Inside a painting robot's forearm, a laminate shelf 12 mm thick stands out level from an aluminium bulkhead 20 mm thick. It carries the colour changer. Pins locate its end, but something must tie its top to the bulkhead.

During assembly the far end hangs free, and the shelf's top then pulls away from the bulkhead with about 600 N. Later the far end is supported.

Measure from the shelf's top and the forearm's centre line. Two turning shafts, up to 38 mm across, run lengthwise 50 mm either side of that line and 53 mm above the shelf. The colour changer begins 450 mm from the bulkhead. Paint and solvent may drip on everything here.

We need 300 a year.

One bent piece of 4 mm stainless 304 does it. It shrugs off solvent, and at this number it needs no tool beyond the laser and the brake.

One leg lies 60 mm along the shelf, the other rises 36 mm up the bulkhead. The shafts' undersides are only 34 mm above the shelf, so the width matters: at 44 mm the angle passes between them with at least 9 mm clear on each side.

Each leg has two holes for M6 screws, 20 mm apart. Those in the upright sit 24 mm above the shelf. The pull bends that leg, and the weakest section runs through its holes: 600 × 22 / (30.8 × 4² / 6) = 161 MPa, against about 210 MPa at yield. Thinner sheet of 3 mm would reach 292 MPa. The holes in the lower leg are 48 mm out, well clear of the bend, so a key has room.

The part in CadQuery (millimetres):

```python
"""Shelf angle. The shelf's top is at z = 266 and the forearm's centre line at x = 0; the bulkhead's face is at y = -145, and the shelf runs from it towards -y."""

import cadquery as cq

BRACKET_T = 4
ELBOW_Y = (-125, 172)
BULKHEAD_T = 20
SHELF_Z = (254, 266)
ANGLE_X, ANGLE_H, ANGLE_RUN = 22, 36, 60  # holds the shelf to the bulkhead

CLEARANCES = {3: 3.4, 4: 4.5, 5: 5.5, 6: 6.6, 8: 9, 10: 11, 12: 13.5, 16: 17.5}

y, z = ELBOW_Y[0] - BULKHEAD_T, SHELF_Z[1]
angle = (
    cq.Workplane("YZ")
    .polyline([
        (y - ANGLE_RUN, z),
        (y, z),
        (y, z + ANGLE_H),
        (y - BRACKET_T, z + ANGLE_H),
        (y - BRACKET_T, z + BRACKET_T),
        (y - ANGLE_RUN, z + BRACKET_T),
    ])
    .close()
    .extrude(ANGLE_X, both=True)
)

# The bend
angle = angle.edges("|X").edges(cq.selectors.NearestToPointSelector((0, y, z))).fillet(2 * BRACKET_T)
angle = (
    angle.edges("|X")
    .edges(cq.selectors.NearestToPointSelector((0, y - BRACKET_T, z + BRACKET_T)))
    .fillet(BRACKET_T)
)

# Screw holes to the bulkhead and to the shelf
angle_holes = (
    cq.Workplane("XZ", origin=(0, y, z + ANGLE_H - 12))
    .pushPoints([(-10, 0), (10, 0)])
    .circle(CLEARANCES[6] / 2)
    .extrude(BRACKET_T)
)
shelf_holes = (
    cq.Workplane("XY", origin=(0, y - ANGLE_RUN + 12, z))
    .pushPoints([(-10, 0), (10, 0)])
    .circle(CLEARANCES[6] / 2)
    .extrude(BRACKET_T)
)

result = angle.cut(angle_holes).cut(shelf_holes)
```
